An aimable reading lamp needs a shade that hides its bulb from the side and throws white light forward. It hangs by its side wall: with that fixing point as datum, an 18 mm flange bears outside, an M10 stud passes through, and an 18 mm wide bracket is clamped inside by a nut. On the shade's axis the bracket holds a 38 mm lampholder and a 45 mm bulb, up to 40 W, which with their cord grip reach from 40 mm behind the datum to 86 mm in front of it. The cord, 6.4 mm thick in its sleeve, comes in through the hollow stud and enters the grip from behind. The shade may be 160 mm across and weigh 400 g, since it loads a long arm; outside it must match polished brass, hands will hold its rim, and 4,000 a year do not pay for press dies.

A round cone can be spun, which needs only a mandrel, so I spin it from 0.6 mm DC01 steel. Steel takes the same brass plating as the metalwork round it; the inside is sprayed white. It weighs about 325 g.

The cone widens from 92 mm at its closed end to about 141 mm at the mouth, over 165 mm. The fixing hole, 10.5 mm, is 56 mm from the closed end. That leaves about 16 mm behind the cord grip for the cord to turn, and the bulb ends some 23 mm inside the mouth.

The rim is turned in by 2.5 mm, which stiffens it and turns the trimmed edge away from the palm; the mandrel is split to come out past it. Fingers that curl round the rim still meet that edge, and trimming leaves it two sharp corners, so both are rounded to 0.2 mm before plating. A flat flange cannot seat on a cone, so the nut draws the wall into a flat 19 mm across and 0.9 mm deep.

The part in OpenSCAD (millimetres):

```openscad
/* Shade. The origin is the centre of the closed end's outer face, with z toward the mouth; the brief's datum, the fixing point, is at y = -STEM_R, z = STEM_AT. */

$fn = 96;
SPIN_FN = 240; // facets round the shade itself

LAMP_CLEAR = 10.5;
STEM_L = 11;
MOUTH_D = 142;
CROWN_D = 92;
SHADE_L = 165;
CROWN_R = 4;
SHADE_T = 0.6;
STEM_AT = 56; // the stem's place counts from the crown
RIM_R = 2;
RIM_W = 2.5; // the rim is turned in
TRIM_R = 0.2; // rounds both corners of the trimmed edge, where fingers meet it
SEAT_D = 19; // where the nut draws the wall flat between flange and bracket
SEAT_DEPTH = 0.9;
SEAT_SLOPE = 15;
FLARE = atan2((MOUTH_D - CROWN_D) / 2, SHADE_L);
STEM_R = CROWN_D / 2 + STEM_AT * tan(FLARE);
BRACKET_BEND = 90 - FLARE;

// The point r out along a ray, and side to its left.
function polar(r, angle, side = 0) =
    [r * cos(angle) - side * sin(angle), r * sin(angle) + side * cos(angle)];

// The arc of radius r that rounds corner p on the way from a to b.
function fillet(a, p, b, r, steps = 12) =
    let (
        way = p - a,
        heading = atan2(way[1], way[0]),
        turn = atan2(cross(way, b - p), way * (b - p)),
        centre = p + polar(-r * tan(abs(turn) / 2), heading, sign(turn) * r)
    )
    [for (i = [0 : steps]) centre + polar(r, heading - sign(turn) * 90 + turn * i / steps)];

// The flat that the flange bears on, with z into the shade.
module shade_seat() {
    translate([0, -STEM_R, STEM_AT])
        rotate([-BRACKET_BEND, 0, 0])
            translate([0, 0, SEAT_DEPTH])
                children();
}

// The shallow cone of the flat, its tip at that height over the seat.
module seat_dent(lift) {
    height = SEAT_DEPTH + SHADE_T;
    shade_seat()
        translate([0, 0, lift - height])
            cylinder(h = height, r1 = SEAT_D / 2 + height / tan(SEAT_SLOPE), r2 = SEAT_D / 2);
}

function rim(inward, back) = [MOUTH_D / 2, SHADE_L] + polar(-back, 90 - FLARE, inward);

// The cone as it comes off the mandrel.
module spun_shade() {
    crown = [CROWN_D / 2, 0];
    inner_crown = [CROWN_D / 2 + SHADE_T * tan(FLARE) - SHADE_T / cos(FLARE), SHADE_T];
    wall = [
        [0, 0], crown, rim(0, 0), rim(RIM_W, 0),
        rim(RIM_W, SHADE_T), rim(SHADE_T, SHADE_T), inner_crown, [0, SHADE_T]
    ];
    radii = [0, CROWN_R, RIM_R, TRIM_R, TRIM_R, RIM_R - SHADE_T, CROWN_R - SHADE_T, 0];
    last = len(wall) - 1;

    rotate_extrude($fn = SPIN_FN)
        polygon(concat(
            [wall[0]],
            [for (i = [1 : last - 1]) each fillet(wall[i - 1], wall[i], wall[i + 1], radii[i])],
            [wall[last]]
        ));
}

module pad() {
    intersection() {
        seat_dent(SHADE_T);
        cylinder(h = SHADE_L, r1 = (CROWN_D - SHADE_T) / 2, r2 = (MOUTH_D - SHADE_T) / 2, $fn = SPIN_FN);
    }
}

module shade() {
    difference() {
        union() {
            spun_shade();
            pad();
        }
        seat_dent(0);
        shade_seat()
            cylinder(h = STEM_L, d = LAMP_CLEAR, center = true);
    }
}

shade();
```
